A folding drone arm turns on this pin in a clevis of 7075-T6 aluminium, which must not be left under lasting stress. The clevis measures 27.6 mm over its two 3 mm cheeks, whose holes are 5 mm H7, and between them the arm rides on two bushes of 5 mm bore and 5 mm length, each centred 8.2 mm from the middle. When the arm springs open and rebounds from its stop, the pin takes up to 2,100 N across its axis; it must come out again for repairs, works outdoors, and is needed 480 times a year.

A press fit would stress the cheeks for good, so the pin slips through both: 4.96 mm in 5 mm holes. It is held endwise instead, by an 8 mm head, 1.2 mm thick, on one side and an E-clip in a 3.2 mm groove on the other. The groove starts 0.2 mm beyond the clevis, so the clip never squeezes the cheeks together.

Each bush passes on 1,050 N, 4.1 mm from the middle of its cheek. That bends the pin with 4,300 N·mm, or about 360 MPa. Bar of 42CrMo4, bought hardened and tempered to 900 MPa yield, carries this without later heat treatment. The pin is turned in one piece with its head and nickel plated against rust. A 0.4 mm chamfer leads it through the bushes.

The part in CadQuery (millimetres):

```python
"""Arm pin. It stands along z: the head lies under z = 0, the clevis's outer face, and the clevis's middle is at z = 13.8."""

import cadquery as cq

CLEVIS_W = 27.6
PIN_D, PIN_PLAY, PIN_HEAD, PIN_HEAD_T, PIN_TAIL, PIN_END_PLAY = 5, 0.04, 8, 1.2, 2.2, 0.2  # every pin slips in, since 7075-T6 cracks under the lasting stress of a press fit
CLIP_GROOVE = 3.2
CLIP_T = 0.6
SLIP = 0.05
LEAD_IN = 0.4


def ring(outer, inner, height):
    return cq.Workplane("XY").circle(outer / 2).circle(inner / 2).extrude(height)


d = PIN_D
grip = CLEVIS_W
head = PIN_HEAD
head_t = PIN_HEAD_T
groove = CLIP_GROOVE

pin = (
    cq.Workplane("XY")
    .circle(head / 2)
    .extrude(-head_t)
    .union(cq.Workplane("XY").circle((d - PIN_PLAY) / 2).extrude(grip + PIN_TAIL))
    .faces(">Z")
    .edges()
    .chamfer(LEAD_IN)
    .cut(ring(head, groove, CLIP_T + SLIP).translate((0, 0, grip + PIN_END_PLAY)))
)

result = pin
```
